This is the shaft that turns a servo's steering horn. Heights are above the case's underside.

- Bearings: bore 5, z 10 to 12.5; bore 6, z 22.5 to 25.5.
- Drive: a 9-tooth steel pinion, module 0.4, 25 degrees, shift +0.3, z 12.7 to 17.65, 8.8 mm away. Ratio 35:9.
- On the pinion's side, other wheels limit the radius to 3.65 from z 17.5 to 22.3.
- Horn: 23-tooth spline, 5.9 mm, from the case's collar at z 26.5 to 30.1; M3 screw.
- Sensor: a split blade from below, 1.8 wide and 1.69 across its sprung prongs, tip at z 12.3.
- Travel ends 90 degrees each way on two case ribs, z 19.6 and up, from 5.4 mm off the axis out to the case wall. They suit a stop 2 mm thick.

Worst case is 1.05 N m, with 64 N sideways at the horn. The whole servo must stay light, so aim for 4 g. It runs greased and dry; we need 10,000 a year.

At 1.05 N m the teeth carry 1.05 / 0.007 = 150 N. Steel would bear that easily but weighs about 8 g. 7075-T6 aluminium weighs 2.9 g, and its roots stay below yield by estimate. The flanks will wear, so this is a wear part.

Both journals, 4.99 and 5.99 mm, are turned in one holding so that they run true to each other. The 35 teeth are hobbed 4.5 mm wide, within the pinion's length.

The spline is shaped, and that tool needs somewhere to run out: a groove 0.5 mm wide and 5 mm across. The groove is the shaft's weakest section. With the 3 mm thread inside it, torsion there is 49 MPa.

The hub is 6.9 mm, inside the 3.65 mm radius. A blind cross hole takes a bought 2 mm hardened dowel as the stop, since one of aluminium would yield: 170 N, 2.9 mm out from its seat in the hub, bends it to 630 MPa. A chamfered slot in the foot, 1.6 mm wide, squeezes the blade's prongs and leaves no lost motion.

The model, in CadQuery:

```python
"""Output gear. Its foot stands at z = 0, which is 10.1 above the case's underside."""

import cadquery as cq
from math import acos, atan2, cos, degrees, hypot, pi, radians, sin, tan

Z_TOP = 26.2
LEAD_IN = 0.3
LIP_CHAMFER = 0.2


class Gear:
    """Involute spur teeth that stand from height z over a face width, thinned by their backlash."""

    def __init__(self, module, teeth, shift, z, face, addendum=1, backlash=0.008):
        self.module = module
        self.teeth = teeth
        self.shift = shift
        self.z = z
        self.face = face
        self.addendum = addendum
        self.backlash = backlash

    @property
    def tip_r(self):
        return self.module * (self.teeth / 2 + self.addendum + self.shift)

    @property
    def root_r(self):
        return self.module * (self.teeth / 2 - 1.25 + self.shift)

    @property
    def top(self):
        return self.z + self.face


PRESSURE_ANGLE = 25
SHIFT = 0.3
OUTPUT_WHEEL = Gear(0.4, 35, -SHIFT, 12.75, 4.5, backlash=0.016)
END_FLOAT = 0.2
SPLINE_TEETH, SPLINE_D, SPLINE_ROOT_D, SPLINE_TIP, SPLINE_GAP = 23, 5.9, 5.2, 0.22, 0.16  # 23-tooth servo horn spline
Z_SPLINE, Z_SPLINE_TOP, SPLINE_CHAMFER, HORN_SCREW_D, HORN_SINK_D = 26.9, 30.1, 0.4, 3, 3.5
RELIEF_W, RELIEF_D = 0.5, 5  # the serrations end in a groove, where the shaping tool runs out and its chips break off
HORN_THREAD_L, HORN_DRILL_D, HORN_DRILL_L = 5.5, 2.5, 6.8  # M3 horn screw, depth
HUB_D, FOOT_D, Z_FOOT, TIP_OVERRUN = 6.9, 5.9, 10.1, 0.02
SLOT_L, SLOT_W, SLOT_DEPTH = 3.6, 1.6, 2.6
STOP_PIN_D = 2
STOP_PIN_L = 8
STOP_PRESS = 0.02
STOP_REACH = 7
Z_STOP_PIN = 20.9
UPPER_BEARING, Z_UPPER = (6, 10, 3), 22.5  # MR106: bore, outside, width
LOWER_BEARING, Z_LOWER = (5, 9, 2.5), 10  # MR95
SEAT_RELIEF = 0.2
JOURNAL_PLAY = 0.01


def polar(radius, angle):
    return radius * cos(radians(angle)), radius * sin(radians(angle))


def level(z):
    return cq.Workplane("XY", origin=(0, 0, z))


def tooth_flank(gear, tip_r):
    """Radius and half angle of five points on one involute flank, from the round root to the tip."""
    pitch_r, pressure = gear.module * gear.teeth / 2, radians(PRESSURE_ANGLE)
    base_r = pitch_r * cos(pressure)
    half = (pi / 2 + 2 * gear.shift * tan(pressure)) / gear.teeth - gear.backlash / (2 * pitch_r) + tan(pressure) - pressure
    first, last = (tan(acos(base_r / r)) for r in (max(base_r, gear.root_r + gear.module / 4), tip_r))
    rolls = [first + (last - first) * k / 4 for k in range(5)]
    return [(base_r * hypot(1, roll), degrees(half - roll + atan2(roll, 1))) for roll in rolls]


def toothed(workplane, gear, tip_r):
    """Draws the outline of a gear on a workplane, with its first tooth on +x and its tips at tip_r."""
    flank, pitch = tooth_flank(gear, tip_r), 360 / gear.teeth
    outline = workplane.moveTo(*polar(flank[0][0], -flank[0][1]))
    for k in range(gear.teeth):
        turn = k * pitch
        rise, fall, next_rise = ([polar(r, angle + side * half) for r, half in flank]
                                 for angle, side in ((turn, -1), (turn, 1), (turn + pitch, -1)))
        outline = (
            outline
            .threePointArc(rise[1], rise[2])
            .threePointArc(rise[3], rise[4])
            .threePointArc(polar(tip_r, turn), fall[4])
            .threePointArc(fall[3], fall[2])
            .threePointArc(fall[1], fall[0])
            .threePointArc(polar(gear.root_r, turn + pitch / 2), next_rise[0])
        )
    return outline.close()


def output_profile():
    """Radius and height of the turned output gear, from its foot to the top of the spline."""
    foot_r, journal_r = ((bearing[0] - JOURNAL_PLAY) / 2 for bearing in (LOWER_BEARING, UPPER_BEARING))
    spline_r, wheel = SPLINE_D / 2, OUTPUT_WHEEL
    lower, upper = Z_LOWER + LOWER_BEARING[2], Z_UPPER - END_FLOAT
    points = [(foot_r - LEAD_IN, Z_FOOT), (foot_r, Z_FOOT + LEAD_IN), (foot_r, lower), (FOOT_D / 2, lower), (FOOT_D / 2, wheel.z),
              (wheel.tip_r, wheel.z), (wheel.tip_r, wheel.top), (HUB_D / 2, wheel.top), (HUB_D / 2, upper), (journal_r, upper),
              (journal_r, Z_UPPER + UPPER_BEARING[2] + SEAT_RELIEF), (spline_r, Z_TOP),
              (spline_r, Z_SPLINE_TOP - SPLINE_CHAMFER), (spline_r - SPLINE_CHAMFER, Z_SPLINE_TOP)]
    return [(r, z - Z_FOOT) for r, z in points]


def spline_outline():
    """Straight-sided serrations, drawn a little past the turned diameter."""
    tip_r, root_r, pitch = SPLINE_D / 2 + TIP_OVERRUN, SPLINE_ROOT_D / 2, 360 / SPLINE_TEETH
    tip, root = degrees(SPLINE_TIP / 2 / tip_r), pitch / 2 - degrees(SPLINE_GAP / 2 / root_r)
    return [polar(r, k * pitch + angle) for k in range(SPLINE_TEETH) for r, angle in ((root_r, -root), (tip_r, -tip), (tip_r, tip), (root_r, root))]


def stop_hole_depth():
    """From the hub's face to the start of the cone."""
    return HUB_D / 2 - STOP_REACH + STOP_PIN_L - STOP_PIN_D / 10 / tan(radians(59))


height = Z_SPLINE_TOP - Z_FOOT
gear = (
    cq.Workplane("XZ")
    .polyline([(0, 0), *output_profile(), (0, height)]).close()
    .revolve(360, (0, 0, 0), (0, 1, 0))
)

tooth_gaps = toothed(
    level(OUTPUT_WHEEL.z - Z_FOOT).circle(OUTPUT_WHEEL.tip_r + 1), OUTPUT_WHEEL, OUTPUT_WHEEL.tip_r + TIP_OVERRUN
).extrude(OUTPUT_WHEEL.face)
gear = gear.cut(tooth_gaps)

serrations = (
    level(Z_SPLINE - Z_FOOT)
    .circle(SPLINE_D)
    .polyline(spline_outline()).close()
    .extrude(Z_SPLINE_TOP - Z_SPLINE)
)
relief = level(Z_SPLINE - Z_FOOT).circle(SPLINE_D).circle(RELIEF_D / 2).extrude(-RELIEF_W)
gear = gear.cut(serrations).cut(relief)

# Tapped hole for the horn screw
sink, thread, drill = HORN_SINK_D / 2, HORN_SCREW_D / 2, HORN_DRILL_D / 2
screw_hole = (
    cq.Workplane("XZ")
    .polyline([(0, height), (sink, height), (thread, height - sink + thread), (thread, height - HORN_THREAD_L), (drill, height - HORN_THREAD_L),
               (drill, height - HORN_DRILL_L), (0, height - HORN_DRILL_L - drill / tan(radians(59)))]).close()
    .revolve(360, (0, 0, 0), (0, 1, 0))
)
gear = gear.cut(screw_hole)

# Slot that turns the potentiometer, with its lead-in
gear = gear.cut(cq.Workplane("XY").slot2D(SLOT_L, SLOT_W).extrude(SLOT_DEPTH))
slot_mouth = gear.faces("<Z").val().innerWires()[0]
gear = gear.newObject(slot_mouth.Edges()).chamfer(LIP_CHAMFER)

# The stop pin is pressed in until its end seats in the drill's cone
hole_r, mouth, floor = (STOP_PIN_D - STOP_PRESS) / 2, -HUB_D / 2, stop_hole_depth() - HUB_D / 2
stop_hole = (
    level(Z_STOP_PIN - Z_FOOT)
    .polyline([(mouth, 0), (mouth, hole_r + LIP_CHAMFER), (mouth + LIP_CHAMFER, hole_r), (floor, hole_r),
               (floor + hole_r / tan(radians(59)), 0)]).close()
    .revolve(360, (0, 0, 0), (1, 0, 0))
)
gear = gear.cut(stop_hole)

result = gear
```
